- Seals a flat lid, 2 mm thick and held mostly by M3 screws, on the aluminium vacuum tub of a gripper, at up to 60 kPa below the air outside. Datum: tub centre, mm.
- Its bed is 1 deep, 318 x 438 with 15.5 corners, inside a rim. Its floor is milled into walls and ribs only 20 wide along the edge and in 32 squares round (±40, ±58).
- Ribs 3 wide run along x = ±40 and y = ±58. Between those beds they stand up to the lid and carry it.
- Spacer rings 1 thick: Ø12 at (±40, ±58); Ø6 at (±154, ±58) and (±40, ±214).
- Two ejectors, their tops level with the bed's floor, blow out through the lid at (-145.5, ±162), Ø11.
- Fittings hang from the lid at (0, 0), 31 across, and at (0, 90), 20 across.
- The lid comes off for service. 300 a year.

Light screws and a thin lid rule out a hard gasket. Closed-cell EPDM foam seals at low pressure. At 1.5 mm thick in a 1 mm gap it is squeezed by a third, and the spacer rings stop it from being crushed further.

It is one whole sheet, laser-cut, rather than a set of strips. That way a fitter lays in one piece, and the ejectors' exhaust holes are sealed by the same sheet. The outline is 317.6 x 437.6 mm, 0.2 mm clear of the rim all round.

Twelve slots, 4 mm wide, let the 3 mm ribs through to the lid. They stop at the crossings and along the walls, where the foam lies on its bed and seals. Holes of 12.2 and 6.2 mm clear the rings, and two of 32 mm clear the hanging fittings. No tool is needed at this volume.

The model, in build123d:

```python
"""Manifold gasket."""

from build123d import *

GASKET_T = 1.5
MANIFOLD = (320, 440, 34)
MANIFOLD_WALL = 3.5
POCKET_R = 13
RIB_X = 40
RIB_Y = 58
RIB_W = 3
GASKET_BED, CROSSING, CREST_SLOT = 20, 32, 4  # the gasket has its bed only along the walls and where ribs cross; between these the ribs carry the lid
RIM, SHIM, LID_SHIM = 1, 12, 6  # the gasket lies inside a rim, and rings at the screws keep it from being crushed
STEM_SCREWS = [(x, y) for x in (-RIB_X, RIB_X) for y in (-RIB_Y, RIB_Y)]
RIB_SCREW_IN = 6
RIB_SCREWS = [(s * (MANIFOLD[0] / 2 - RIB_SCREW_IN), y) for s in (-1, 1) for y in (-RIB_Y, RIB_Y)] + [(x, s * (MANIFOLD[1] / 2 - RIB_SCREW_IN)) for s in (-1, 1) for x in (-RIB_X, RIB_X)]
EJECTOR = (22, 70, 20)
EJECTOR_Y = 162
EJECTOR_X = -MANIFOLD[0] / 2 + MANIFOLD_WALL + EJECTOR[0] / 2
SWITCH_AT = (0, 90)
ADD, CUT = Mode.ADD, Mode.SUBTRACT
UPWARD = (Align.CENTER, Align.CENTER, Align.MIN)


def disc(d, z0, z1, mode=ADD):
    with Locations((0, 0, z0)):
        Cylinder(d / 2, z1 - z0, align=UPWARD, mode=mode)


def slab(w, l, z0, z1, r=0, mode=ADD):
    """A centred rectangle with corners of radius r, from z0 to z1."""
    with BuildSketch(Plane.XY.offset(z0)) as outline:
        RectangleRounded(w, l, r) if r else Rectangle(w, l)
    add(extrude(outline.sketch, z1 - z0, mode=Mode.PRIVATE), mode=mode)


def drilled(d, depth):
    disc(d, -depth, 0, CUT)


def crest_slots():
    """Where the ribs stand up through the gasket: x, y, width and length."""
    def spans(side, rib):
        near, far, play = rib + CROSSING / 2, side / 2 - RIM - GASKET_BED, CREST_SLOT - RIB_W
        return [(s * (near + far) / 2, far - near + play) for s in (-1, 1)] + [(0, 2 * rib - CROSSING + play)]
    return ([(s * RIB_X, y, CREST_SLOT, l) for s in (-1, 1) for y, l in spans(MANIFOLD[1], RIB_Y)]
            + [(x, s * RIB_Y, w, CREST_SLOT) for s in (-1, 1) for x, w in spans(MANIFOLD[0], RIB_X)])


BED_R = POCKET_R + MANIFOLD_WALL - RIM


def lid_openings(t, at_screws):
    with Locations(*[(x, y, t) for x, y in STEM_SCREWS]):
        drilled(at_screws, t)
    with Locations(*[(EJECTOR_X, s * EJECTOR_Y, t) for s in (-1, 1)]):  # the ejectors' exhausts
        drilled(11, t)


with BuildPart() as gasket:
    slab(*(side - 2 * RIM - 0.4 for side in MANIFOLD[:2]), 0, GASKET_T, BED_R)
    lid_openings(GASKET_T, SHIM + 0.2)
    with Locations(*RIB_SCREWS):
        disc(LID_SHIM + 0.2, 0, GASKET_T, CUT)
    with Locations((0, 0), SWITCH_AT):
        disc(32, 0, GASKET_T, CUT)
    for x, y, *size in crest_slots():
        with Locations((x, y)):
            slab(*size, 0, GASKET_T, mode=CUT)

result = gasket.part
```
